Each knee hinge of a leg exerciser is a pair of hollow plastic barrels, open at the outer ends. Close those ends. One barrel also houses an angle sensor, which must not slide off its shaft; the same part should serve all four. Datum: the barrel's mouth, inward.

- Barrel: 45.3 mm outside, about 40 mm inside at the mouth
- Two bosses at the mouth, 15.5 mm each side of centre, for 2.9 mm tapping screws
- Sensor: case 20 mm across with an 11 mm rotor in its middle, both with their front 3.5 mm in
- Sensor shaft: 6 mm across, ending 2 mm in
- No load but knocks; skin, bedding and disinfectant touch it
- 6,000 a year

I need a small, tough lid with a feature on its back, 6,000 times a year: a moulding in glass-filled PA6 from a simple two-plate tool that parts at the seat.

The disc is 45.3 mm across, flush with the barrel, and 2.5 mm thick. Its outer edge is rounded 1.5 mm, because skin and bedding touch it. Two 3.4 mm holes, 31 mm apart, pass the screws.

A ring on the back reaches 3 mm into the barrel, which leaves 0.5 mm to the sensor. The sensor can float a little on its shaft but cannot come off. The ring is 14 mm outside, so it covers the inner edge of the case, and 10 mm inside, so the 6 mm shaft end turns freely within it.

In the three barrels without a sensor the ring does no harm, and one tool makes all four lids. Disc and ring taper by 1° and 2° to leave the mould.

The part in CadQuery (millimetres):

```python
"""Knee cap. z = 0 is the barrel's mouth and z points outward, so what reaches into the barrel has negative z."""

import cadquery as cq

SIDES = (-1, 1)  # left and right of the centre, along x
KNEE_D = 46
KNEE_SCREWS = 31
CAP_T = 2.5


cap = (
    cq.Workplane("XY")
    .circle((KNEE_D - 0.7) / 2)
    .extrude(CAP_T, taper=1)
    .faces(">Z")
    .edges()
    .fillet(1.5)
)
cap = cap.union(cq.Workplane("XY").circle(14 / 2).extrude(-3, taper=2))  # keeps the angle sensor on its shaft
cap = cap.cut(cq.Workplane("XY", origin=(0, 0, -3)).circle(10 / 2).extrude(3, taper=2))
cap = (
    cap.faces(">Z")
    .workplane(origin=(0, 0, CAP_T))
    .pushPoints([(side * KNEE_SCREWS / 2, 0) for side in SIDES])
    .hole(2 * 1.7)
)

result = cap
```
